- Job: carry a drone's motor on its arm, and hold and cool the motor's controller board.
- Datum: rotor axis at arm-axis height; x outward, z up.
- Saddle below: flat top at z = 24, M4 screws at x = -8 and 23, y = ±11. Leads with a 21 x 10.4 mm plug pass at x = 37.
- Lid above: underside at z = 39, x = -82 to 48, y = ±30. It is tapped M3 at (±42, ±25), has clearance holes at (-76, ±24), and 3.03 mm holes at (-30, -23.5) and (12, 23.5) for 3 mm dowels, which are pressed into this part and also pass through the board.
- Board: 124 x 54 x 2 mm, underside at z = 30.5, M3 holes at x = -51.5 and 32, y = ±23.5. Solder joints stand under it at x = -34, y = 0 and ±13.
- Heat: 12 W in hover, 42 W at peak, at x = -55 to -13.
- Load: 178 N upward, 6.7 N m about z.
- Spray and hose water; 1,200 a year.

This part is structure, heat sink and enclosure, so I mill it from 6061-T6 flat bar. Pockets and holes are reached from above or below; only the dimples that texture its flanks are cut from the side.

The side walls are 2 mm, with bosses for the lid's screws. The board lies on four lands at z = 30.5. Between them the floor drops to z = 30, leaving 0.5 mm for thermal filler. Over 42 x 38 mm, less 150 mm² for the wells under the solder joints, filler of 4 W/m K adds 42 W x 0.0005 / (4 x 0.00145) = 3.6 K at peak. The floor there is 6 mm thick and spreads the heat.

Three wells, 8 mm across, clear the solder joints. Two reamed holes take the dowels that locate both board and lid.

The lead slot is 26 x 14 mm, so the finished plug passes. A wider seat 3.2 mm deep, in the underside, takes a seal. Four of the lid's screws enter from below, with their heads in counterbores; the two at the rear come from above into blind threads.

The part in CadQuery (millimetres):

```python
"""Controller housing."""

import math
import cadquery as cq

PITCH = {3: 0.5, 4: 0.7, 5: 0.8, 6: 1}
CLEAR = {3: 3.4, 4: 4.5, 5: 5.5}
LEAD_IN = 0.4
LEAD_X = 37
LEAD_SLOT = (26, 14)
LEAD_SEAT_RIM = 1
LEAD_SEAT_DEPTH = 3.2
SADDLE_TOP = 24
SADDLE_SCREWS = [(x, y) for x in (-8, 23) for y in (-11, 11)]
CASE_FROM, CASE_TO, CASE_Y, CASE_R, CASE_WALL = -82, 48, 30, 6, 2
SPOT_D, SPOT_DEPTH = 6, 3.5  # counterbores for M3 heads
CASE_FLOOR = 29
CASE_TOP = 39
DIMPLE_D, DIMPLE_PITCH, DIMPLE_ROWS, DIMPLE_SPAN = 1.8, 3, 4, (-69, 39)  # texture of the housing's flanks
LID_SCREWS, HUMP_SCREWS, CASE_BOSS_R = [(x, y) for x in (-42, 42) for y in (-25, 25)], [(-76, -24), (-76, 24)], 4.5
HUMP_TAP = 8
ESC_Z = 30.5
ESC_SCREWS, ESC_LAND = [(x, y) for x in (-51.5, 32) for y in (-23.5, 23.5)], 4
FILLER_TO = -13
FILLER_T = 0.5
PHASE_X = -34
PHASE_Y = (-13, 0, 13)
PEG_WELL = (8, 2.5)  # in the housing's floor, clear of the board's solder joints
CASE_PINS = [(-30, -23.5), (12, 23.5)]
KEY_SEAT = 2.97


def both_flanks(half):
    """An outline from its half on one side of the x axis."""
    return [*half, *((x, -y, r) for x, y, r in reversed(half))]


def outline(points, z):
    """A closed outline at height z through square corners; a point's third number is that corner's radius."""
    wire = cq.Workplane("XY", origin=(0, 0, z))
    for i, (x, y, r) in enumerate(points):
        tip = cq.Vector(x, y)
        a = (cq.Vector(*points[i - 1][:2]) - tip).normalized() * r
        b = (cq.Vector(*points[(i + 1) % len(points)][:2]) - tip).normalized() * r
        start, middle, end = tip + a, tip + (a + b) * (1 - math.sqrt(0.5)), tip + b
        wire = wire.lineTo(start.x, start.y) if i else wire.moveTo(start.x, start.y)
        wire = wire.threePointArc((middle.x, middle.y), (end.x, end.y))
    return wire.close()


def drill(points, z, d, depth):
    """Cylinders to cut from height z; a negative depth goes down."""
    return cq.Workplane("XY", origin=(0, 0, z)).pushPoints(points).circle(d / 2).extrude(depth)


def lead_slot(grow=0):
    return cq.Workplane("XY", origin=(LEAD_X, 0, SADDLE_TOP)).slot2D(LEAD_SLOT[0] + 2 * grow, LEAD_SLOT[1] + 2 * grow, 90)


POCKET_R, FILLER_Z = 3.2, ESC_Z - FILLER_T  # the corners that the cutter leaves; the floor under the transistors


def case_room():
    """Corners of the room between the walls and the screws' bosses on its +y side, from its outer end (+x)."""
    wall, boss, side = CASE_Y - CASE_WALL, LID_SCREWS[-1][1] - CASE_BOSS_R, CASE_BOSS_R
    front, mid, back = LID_SCREWS[-1][0], LID_SCREWS[0][0], HUMP_SCREWS[0][0]
    corners = [(CASE_TO - CASE_WALL, boss), (front - side, boss), (front - side, wall), (mid + side, wall), (mid + side, boss),
               (mid - side, boss), (mid - side, wall), (back + side, wall), (back + side, boss - 1), (CASE_FROM + CASE_WALL, boss - 1)]
    return [(x, y, POCKET_R) for x, y in corners]


def case_pockets():
    """Half outline and floor of the board's room, of the bed between its four lands, and of the wells for the leads' ends."""
    room, (rear, front) = case_room(), sorted({x for x, _ in ESC_SCREWS})
    wall, boss = room[2][1], ESC_SCREWS[-1][1] - ESC_LAND
    nose = [(room[0][0], boss, POCKET_R), (front - ESC_LAND, boss, ESC_LAND), (front - ESC_LAND, wall, POCKET_R)]
    tail = [(rear - ESC_LAND, wall, POCKET_R), *room[7:]]
    bed = [*nose, room[3], (room[4][0], boss, ESC_LAND), (rear - ESC_LAND, boss, ESC_LAND), *tail]
    return [(room, ESC_Z), (bed, FILLER_Z), ([*nose, (FILLER_TO + 1, wall, POCKET_R)], CASE_FLOOR), (tail, CASE_FLOOR - 1)]


def dimples(side):
    """Staggered rows on one flank."""
    count, middle = round((DIMPLE_SPAN[1] - DIMPLE_SPAN[0]) / DIMPLE_PITCH), (SADDLE_TOP + CASE_TOP) / 2
    return [(DIMPLE_SPAN[0] + (k + row % 2 / 2) * DIMPLE_PITCH, side * CASE_Y, middle + (row - (DIMPLE_ROWS - 1) / 2) * DIMPLE_PITCH) for row in range(DIMPLE_ROWS) for k in range(count)]


housing = (
    cq.Workplane("XY", origin=((CASE_FROM + CASE_TO) / 2, 0, SADDLE_TOP))
    .rect(CASE_TO - CASE_FROM, 2 * CASE_Y)
    .extrude(CASE_TOP - SADDLE_TOP)
    .edges("|Z")
    .fillet(CASE_R)
)
for half, floor in case_pockets():
    housing = housing.cut(outline(both_flanks(half), floor).extrude(CASE_TOP - floor))

housing = (
    housing
    .cut(lead_slot(LEAD_SEAT_RIM + LEAD_IN).extrude(LEAD_IN, taper=45))
    .cut(lead_slot(LEAD_SEAT_RIM).extrude(LEAD_SEAT_DEPTH))
    .cut(lead_slot().extrude(CASE_FLOOR - SADDLE_TOP))
    .cut(drill([(PHASE_X, y) for y in PHASE_Y], FILLER_Z, PEG_WELL[0], -PEG_WELL[1]))
    .cut(drill(CASE_PINS, SADDLE_TOP, KEY_SEAT, ESC_Z - SADDLE_TOP))
    # Tapped holes; a blind one is drilled three pitches deeper.
    .cut(drill(SADDLE_SCREWS, SADDLE_TOP, 4, CASE_FLOOR - SADDLE_TOP))
    .cut(drill(ESC_SCREWS, SADDLE_TOP, 3, ESC_Z - SADDLE_TOP))
    .cut(drill(HUMP_SCREWS, CASE_TOP, 3, -HUMP_TAP))
    .cut(drill(HUMP_SCREWS, CASE_TOP, 3 - PITCH[3], -(HUMP_TAP + 3 * PITCH[3])))
    .cut(drill(LID_SCREWS, SADDLE_TOP, CLEAR[3], CASE_TOP - SADDLE_TOP))
    .cut(drill(LID_SCREWS, SADDLE_TOP, SPOT_D, SPOT_DEPTH))
)

cones = [
    cq.Solid.makeCone(DIMPLE_D / 2, 0, DIMPLE_D / 2, cq.Vector(*at), cq.Vector(0, -side, 0))
    for side in (1, -1)
    for at in dimples(side)
]
result = housing.cut(cq.Compound.makeCompound(cones))
```
